- Carries the turn of a mower's height knob down to a geared ring that raises the cutter.
- Heights are from the shoulder on which the part turns. A fixed stub, 10 mm at its foot and slightly tapered, rises 23 mm from it.
- The ring has 50 teeth, module 2, 20°, from −0.5 to 7.4 mm. Its axis is 75 mm away, and it must turn half as far as the knob. At the knob's middle position one of its teeth, marked with a raised line, points at this part's axis.
- A cover has a 10.4 mm bearing hole from 85 to 87.4 mm, funnelled from 83 mm, with an O-ring above it. The hole may stray 0.6 mm sideways.
- The knob fits from 90.4 to 99 mm. Its 10.2 mm bore has a flat 3.9 mm from the axis, facing away from the ring. A 2.9 mm screw holds it from above.
- Turns 160° each way by hand, up to 1 N m.
- Assembled blind to the knob's position. 20,000 a year.

Half the ring's teeth give the ratio: 25 teeth of module 2, on a stem 99 mm high in all. At 1 N m the teeth see 1 / 0.025 = 40 N. Over a 7.4 mm face that bends them at about 8 MPa, which unfilled PBT bears easily, so gear and stem are one moulding.

The lower stem is a tube, about 16 mm outside at its foot. Its bore starts at 10.3 mm and tapers with the stub, so the pinion can lean to meet a cover that strays. The upper stem is 10 mm across, and the step below it stops 0.3 mm under the cover. It ends in a flat 3.8 mm from the axis and a 2.3 mm screw hole, so the knob fits one way only.

The 0.3 mm under the cover is why the part is of PBT. Plain PA6 is strong enough too, but in ordinary air it takes up about 3% of water and grows by about 0.7%, which over the 82.7 mm from shoulder to step is 0.6 mm. The part would end up 0.3 mm too long and jam between shoulder and cover. PBT grows by less than 0.1 mm over that height, so more than 0.2 mm of the gap stays open.

A raised line on the gear's face points at the ring, so the fitter can mesh the two rightly. The gear is hollowed to a 2.5 mm web. Plastic enters at the stem's end and reaches all teeth alike, which keeps them round.

The model, in CadQuery:

```python
"""Height pinion, of unfilled PBT: PA6 would swell and jam under the cover. z = 0 is the ground under the mower: the shoulder on which the part turns lies at z = 111. The ring lies toward +y."""

import math
import cadquery as cq

DRAFT = 0.7  # bosses, ribs and bores
LEAST_DRAFT = 0.6
SIDES = (-1, 1)
PILOT_3 = 2.3
STUB_D = 10
MODULE = 2
PINION_TEETH = 25
GEAR_Z = (110.5, 118.4)
DIAL_Z = 201
DIAL_STEM_D = 10


def peg(d, z0, z1, draft=DRAFT):
    """A drafted round boss or core pin, d across at z0 and narrowing toward z1."""
    h = abs(z1 - z0)
    return cq.Solid.makeCone(d / 2, d / 2 - h * math.tan(math.radians(draft)), h, cq.Vector(0, 0, z0), cq.Vector(0, 0, math.copysign(1, z1 - z0)))


def turned(profile):
    """A profile of (radius, z) turned about z."""
    return cq.Workplane("XZ").polyline(profile).close().revolve(360, (0, 0), (0, 1))


def polar(r, angle):
    return r * math.cos(math.radians(angle)), r * math.sin(math.radians(angle))


def gear(teeth, z0, z1, phase, backlash=0.35):
    """An involute spur gear, 20 degrees, with a tooth at the angle phase."""
    pitch = MODULE * teeth / 2
    base, root, tip = pitch * math.cos(math.radians(20)), pitch - 1.25 * MODULE, pitch + MODULE
    involute = lambda r: math.tan(math.acos(base / r)) - math.acos(base / r)
    half = lambda r: math.degrees((math.pi * MODULE - backlash) / (4 * pitch) + involute(pitch) - involute(max(r, base)))
    start = max(base, root + 0.5)
    outline = cq.Workplane("XY", origin=(0, 0, z0))
    for k in range(teeth):
        a = phase + 360 * k / teeth
        up, down = ([polar(r, a + s * half(r)) for r in (root, start, pitch, tip)] for s in SIDES)
        outline = outline.lineTo(*up[0]) if k else outline.moveTo(*up[0])
        outline = (
            outline.lineTo(*up[1])
            .threePointArc(up[2], up[3])
            .lineTo(*down[3])
            .threePointArc(down[2], down[1])
            .lineTo(*down[0])
        )
    return outline.close().extrude(z1 - z0)


def timing_mark(y0, y1):
    """A raised line on a gear's face. The lines of ring and pinion meet when the two mesh rightly."""
    return cq.Workplane("XY", origin=(0, (y0 + y1) / 2, GEAR_Z[1] - 0.5)).rect(1.4, y1 - y0).extrude(1.1, taper=DRAFT)


PINION_FLAT_Z = DIAL_Z + 1.5
PINION_TOP = DIAL_Z + 9


def pinion_flat():
    y, top = 1.2 - DIAL_STEM_D / 2, PINION_TOP + 1
    lean = (top - PINION_FLAT_Z) * math.tan(math.radians(DRAFT))
    return (
        cq.Workplane("YZ")
        .polyline([(-9, PINION_FLAT_Z), (y, PINION_FLAT_Z), (y + lean, top), (-9, top)])
        .close()
        .extrude(9, both=True)
    )


foot, web, shoulder, root = GEAR_Z[0] + 0.5, GEAR_Z[1] - 2.5, DIAL_Z - 7.3, MODULE * (PINION_TEETH / 2 - 1.25)
pinion = (
    gear(PINION_TEETH, foot, GEAR_Z[1], 90 + 180 / PINION_TEETH)
    .union(peg(STUB_D + 6.2, web, shoulder, draft=LEAST_DRAFT))
    .union(peg(DIAL_STEM_D + 0.1, shoulder, PINION_TOP, draft=LEAST_DRAFT))
    .union(timing_mark(10, root - 1))
    .faces(">Z")
    .edges()
    .chamfer(0.8)
    .cut(pinion_flat())
    .cut(turned([(7.8, foot), (root - 2.6, foot), (root - 2.8, web), (8, web)]))
    .cut(peg(STUB_D + 0.3, foot, shoulder - 3, draft=LEAST_DRAFT))
    .cut(peg(STUB_D + 1.3, foot, foot + 1, draft=45))
    .cut(peg(4.6, shoulder - 3, PINION_TOP - 11.5))
    .cut(peg(PILOT_3, PINION_TOP, PINION_TOP - 9, draft=LEAST_DRAFT))
)

result = pinion
```
